A rental robot's battery slides out through the rear of its base skirt, and this door closes the opening; 400 are needed a year. Measure heights from the floor, x from the robot's middle and y backwards from its axis. The opening is 240 mm wide at its lower edge, height 68, and widens to 243 at the skirt's open top edge, height 193; its lower corners have 3 mm radii. The base's deck lies 0.2 mm above that top edge. The skirt's outer face lies at y = 246 below and 249 above, and falls away by about 6 mm towards the opening's sides. The battery's flat rear face is at y = 235.5, with M4 threads 7 mm deep at x = ±95, heights 95 and 170. Two battery fixings at x = ±60, up to height 100, stand out to y = 241. Expect kicks and trolley knocks, and frequent removal by crews.

The door must look like part of the skirt, survive kicks and come off often. I mould it in PP, which gives under a blow rather than cracking. Its outer face continues the skirt's curve, with a 0.4 mm gap at the sides and lower edge.

The skin is 3 mm thick, so its inside stays about 2 mm clear of the battery's fixings. Four wells reach in to y = 235.5 and stand on the battery's face, so tightening the screws doesn't bend the skin. Each well has a 3 mm floor with a 4.5 mm hole. An M4 × 8 screw then has 5 mm of thread in the battery, within the 7 available, and its head lies several millimetres below the surface, where a trolley can't catch it.

The wells open outwards along y and widen by 0.75° a side, so the mould opens in that one direction without slides. The gate is on the upper edge, and is trimmed flush to pass under the deck.

CAD program (build123d, mm):

```python
"""Battery door."""

import math
from functools import cache
from build123d import *

X = Vector(1, 0, 0)
Y = Vector(0, 1, 0)
LEFT, RIGHT = 1, -1  # the robot's own sides
PANEL_GAP = 0.4  # between the door and the sides and lower edge of the skirt's opening
CLEAR = {2: 2.4, 2.5: 2.9, 3: 3.4, 4: 4.5, 5: 5.5, 6: 6.6}
WALL = 3
SKIRT = [(30, 241, 266, 241, 4.1), (36, 245, 270, 245, 4.1), (60, 246, 271, 246, 4.1), (195, 249, 274, 249, 4.1)]
SKIRT_TOP = 193
DOOR, DOOR_SCREWS = [(120, 68, 3), (121.5, SKIRT_TOP + 2)], [(side * 95, z) for z in (95, 170) for side in (RIGHT, LEFT)]  # the battery's
CHASSIS = (468, 496)
CHASSIS_Y = -12.5


def outline(plane, points):
    """A closed sketch through (u, v) or (u, v, corner radius)."""
    with BuildSketch() as sketch:
        with BuildLine():
            Polyline(*[p[:2] for p in points], close=True)
        make_face()
        for u, v, radius in (p for p in points if len(p) == 3):
            fillet(sketch.vertices().sort_by_distance((u, v, 0))[0], radius)
    return plane * sketch.sketch


def both_sides(half):
    """The points of an outline's right half, then their mirror images."""
    return [*half, *[(-p[0], *p[1:]) for p in reversed(half) if p[0]]]


def front_view(y=0):
    return Plane((0, y, 0), x_dir=X, z_dir=-Y)


def plan(z=0):
    return Plane.XY.offset(z)


def spun(at, way, points):
    """A round body from (radius, height) points, standing at a place and pointing a way."""
    with BuildPart() as body:
        revolve(outline(Plane.XZ, points), Axis.Z)
    return body.part.moved(Plane(at, z_dir=way).location)


def cone(at, way, d, length, draft=1):
    """A pin or boss that widens by its draft as it goes."""
    return Solid.make_cone(d / 2, d / 2 + length * math.tan(math.radians(draft)), length, Plane(at, z_dir=way))


def eased(rows, count):
    """Rows at even steps, on curves that pass through the given ones and never overshoot them."""
    steps = [math.hypot(b[0] - a[0], max(abs(v - u) for u, v in zip(a[1:], b[1:]))) for a, b in zip(rows, rows[1:])]
    rates = [[(v - u) / h for u, v in zip(a, b)] for a, b, h in zip(rows, rows[1:], steps)]
    slopes = [rates[0], *([2 * p * q / (p + q) if p * q > 0 else 0 for p, q in zip(a, b)] for a, b in zip(rates, rates[1:])), rates[-1]]
    out = []
    for i in range(count):
        s, k = i * sum(steps) / (count - 1), 0
        while k < len(steps) - 1 and s > steps[k]:
            s, k = s - steps[k], k + 1
        t, h = s / steps[k], steps[k]
        out.append([(1 + 2 * t) * (1 - t) ** 2 * a + t * (1 - t) ** 2 * h * p + t * t * (3 - 2 * t) * b + t * t * (t - 1) * h * q
                    for a, b, p, q in zip(rows[k], rows[k + 1], slopes[k], slopes[k + 1])])
    return out


def quarter(w, d, n):
    """Control points of a quarter outline from the y axis to the x axis. n: 2 an ellipse, 4 full, 8 a box with round corners."""
    rays = [(math.sin(math.radians(a)), abs(math.cos(math.radians(a)))) for a in range(0, 91, 15)]
    unit = [(s / (s ** n + c ** n) ** (1 / n), c / (s ** n + c ** n) ** (1 / n)) for s, c in rays]
    grow = 3 / (2 + unit[1][1])
    return [(w * u * grow, d * v * grow) for u, v in unit]


def oval(z, w, front, back, n, x=0, y=0):
    right = [*((u, -v) for u, v in quarter(w, front, n)), *quarter(w, back, n)[-2::-1]]
    return [Vector(x + u, y + v, z) for u, v in both_sides(right)]


def lofted(polygons, wall=0, closed=True, ends=(-1, 1)):
    """A smooth solid through sections given by their control points, or the room that it leaves inside a wall.
    An open section is shut by a straight line. ends: how far the room's first and last rows lie above the body's."""
    grid = []
    for c in polygons:
        points = [(c[i - 1] + c[i] * 4 + c[(i + 1) % len(c)]) / 6 for i in range(len(c))]
        grid.append(points if closed else [c[0], *points[1:-1], c[-1]])
    last, count, wires = len(grid) - 1, len(grid[0]), []
    for k, (row, c) in enumerate(zip(grid, polygons)):
        if wall:
            across = [c[(i + 1) % count] - c[i - 1] if closed else c[min(i + 1, count - 1)] - c[max(i - 1, 0)] for i in range(count)]
            normals = [t.cross(b - a).normalized() for t, a, b in zip(across, grid[max(k - 1, 0)], grid[min(k + 1, last)])]
            row = [p - n * wall for p, n in zip(row, normals)]
            if k in (0, last):
                row = [Vector(p.X, p.Y, c[0].Z + ends[k > 0]) for p in row]
        if closed:
            wires.append(Wire([Edge.make_spline(row, periodic=True, parameters=list(range(count + 1)))]))
        else:
            past = (c[0] - c[1]).normalized() * bool(wall), (c[-1] - c[-2]).normalized() * bool(wall)
            row = [Vector(row[0].X, c[0].Y, row[0].Z) + past[0], *row[1:-1], Vector(row[-1].X, c[-1].Y, row[-1].Z) + past[1]]
            curve = Edge.make_spline(row, [c[1] - c[0], c[-1] - c[-2]], parameters=list(range(count)), scale=False)
            wires.append(Wire([curve, Edge.make_line(row[-1], row[0])]))
    return Solid.make_loft(wires)


def well(at, way, d, floor=WALL, wall=2, reach=80, hole=None):
    """A screw's well that stands on a point and opens along a way: its boss, and its hollow with the screw's hole."""
    head, hole = {3: 6.6, 4: 8.4}[d], hole or CLEAR[d]
    widen = reach * math.tan(math.radians(0.75))
    return (cone(at, way, head + 2 * wall, reach, 0.75),
            spun(at, way, [(0, -1), (hole / 2, -1), (hole / 2, floor), (head / 2, floor), (head / 2 + widen, reach), (0, reach)]))


@cache
def skirt_body(wall=0):
    return lofted([oval(*row) for row in eased(SKIRT, 22)], wall, ends=(wall, 1))


def doorway(less=0):
    with BuildPart() as way:
        edge = outline(front_view(SKIRT[-1][3] + 5), both_sides(DOOR))
        extrude(offset(edge, -less, kind=Kind.INTERSECTION) if less else edge, amount=25, dir=-Y)
    return way.part


def door_wells():
    return [well((x, CHASSIS_Y + CHASSIS[1] / 2, z), Y, 4, reach=16) for x, z in DOOR_SCREWS]


def door_body():
    return (skirt_body() & doorway(PANEL_GAP)).split(plan(SKIRT_TOP), Keep.BOTTOM)


def door_rooms():
    return [skirt_body(WALL).cut(*[b for b, _ in door_wells()])]


def door_marks():
    return [hollow for _, hollow in door_wells()]


with BuildPart() as door:
    add(door_body())
    add(door_rooms(), mode=Mode.SUBTRACT)
    add(door_marks(), mode=Mode.SUBTRACT)

result = door.part
```
